Design the plate at the bottom of a lazy susan that ties its fixed spindle to the wooden base and carries the turning tray. Heights are from the plate's top face.

- The spindle, 23.9 mm across, stands on the centre. An M8 button-head screw from below clamps it at 15 Nm. The head is 4.4 mm high.
- An acetal ring, 36 to 45 mm across, turns dry on the top face under up to 62 N.
- The plate lies in a 112 mm recess in the wooden foot and bears on wood outside 64 mm.
- Four 4 mm countersunk wood screws on an 88 mm circle go up into the pedestal. Each may pull with 175 N.
- The table is 10 mm below the top face.
- Damp may reach it.

Sixty a year.

The top face is a running surface that can get damp, so I choose 304 stainless sheet, laser-cut and deburred. A burr on the rim could keep the plate from seating flat on the wood; the acetal ring meets no cut edge.

The sheet is 4 mm thick. A tipping load reaches the plate through the spindle. A screw pulling with 175 N, 32 mm outside the spindle's edge, bends a strip about 30 mm wide with 5,600 Nmm, which gives some 70 MPa; 304 yields at about 210 MPa. With the 4.4 mm head below it, the plate still leaves 1.6 mm to the table.

At 110 mm across it fits the recess with 1 mm all round and leaves 6.5 mm of metal outside the countersinks. These are 9 mm across and cut from below, so the wood screws finish just inside the underside. Their 4.5 mm holes lie far outside the running ring. The centre hole is a plain 8.4 mm clearance for the M8 screw, so the plate needs no thread.

The model, in CadQuery:

```python
"""Base plate. The origin is at the centre of the underside; the top face, the brief's datum, is at Z = 4."""

import cadquery as cq

PLATE_D = 110
PLATE_T = 4
BOLT_CLEAR = 8.4
SCREW_D = 4
SCREW_SUNK = 0.5
SCREW_CLEAR = 4.5
SINK_D = 2 * (SCREW_D + SCREW_SUNK)
BASE_SCREWS = 4
BASE_RING = 44

plate = (
    cq.Workplane("XY")
    .circle(PLATE_D / 2)
    .circle(BOLT_CLEAR / 2)
    .extrude(PLATE_T)
    .faces("<Z")
    .workplane(origin=(0, 0, 0))
    .polarArray(BASE_RING, 0, 360, BASE_SCREWS)
    .cskHole(SCREW_CLEAR, SINK_D, 90)
)

result = plate
```
